A robot at a press brake holds blanks with suction cups and turns them level from edge to edge. The cups hang in two parallel rows, and this part carries one row.

- Datum: the underside of a hub plate on the turning axis. The rows lie 200 mm to each side of the axis; the hub is 200 mm long in the rows' direction.
- Each row has 12 cups of 60 mm, on M12 studs 15 mm long, screwed in from below.
- Blanks are up to 3000 x 1500 mm and 80 kg. The outermost cups must hold a full blank within 400 mm of its short edges.
- The wrist turns the whole gripper with 150 Nm, so mass far from the axis costs time.
- Droop at the ends under load: no more than 5 mm.
- 20 a year.

Mass at the ends is what the wrist feels, so I use aluminium: 2400 mm of 25 x 40 flat bar weighs 6.5 kg, against 19 in steel.

Twelve cups at a pitch of 210 mm put the last ones 1155 mm from the middle, 345 mm from a full blank's edge.

Each half overhangs the hub by 1100 mm and carries six cups with 33 N each. With the 40 mm side upright the tip droops about 4.3 mm, own weight included, and the stress at the innermost stud hole stays near 31 MPa. Laid flat, the same bar would droop 11 mm.

The studs go into blind M12 holes drilled 23 mm deep, so 17 mm of the bar above them stays whole, with 6.5 mm of metal to each side. A hollow section would be lighter, but its thin wall wouldn't hold an M12 thread without an insert at each cup.

The bar is sawn, drilled, tapped, welded to the hub and painted.

The part in FreeCAD (millimetres):

```python
"""Gripper bar. The origin is the middle of its top face, which meets the hub's underside 200 mm to the side of the turning axis; X runs along the row and Z points up."""

import FreeCAD as App
import Part
from FreeCAD import Vector

X, Z = Vector(1, 0, 0), Vector(0, 0, 1)


def spaced(first, last, count):
    return [first + (last - first) * k / (count - 1) for k in range(count)]


EDGE_BREAK = 0.4
CUP_BAR = (25, 40)
CUP_STUD = (12, 15)
GRIPPER_L = 2400
GRIPPER_CUPS = spaced(-1155, 1155, 12)


def drill(bar, d, depth, way, mouths):
    return bar.cut([Part.makeCylinder(d / 2, depth, mouth, way) for mouth in mouths])


def break_ends(bar, *ways):
    """Chamfers the sawn ends that face these ways."""
    for way in ways:
        end = max(bar.Faces, key=lambda face: face.CenterOfMass.dot(way))
        bar = bar.makeChamfer(EDGE_BREAK, end.Edges)
    return bar


length = GRIPPER_L
cups = GRIPPER_CUPS

bar = Part.makeBox(length, CUP_BAR[0], CUP_BAR[1], Vector(-length / 2, -CUP_BAR[0] / 2, -CUP_BAR[1]))
bar = drill(bar, CUP_STUD[0], CUP_STUD[1] + 8, Z, [Vector(x, 0, -CUP_BAR[1]) for x in cups])
bar = break_ends(bar, -X, X)

result = bar
Part.show(result)
```
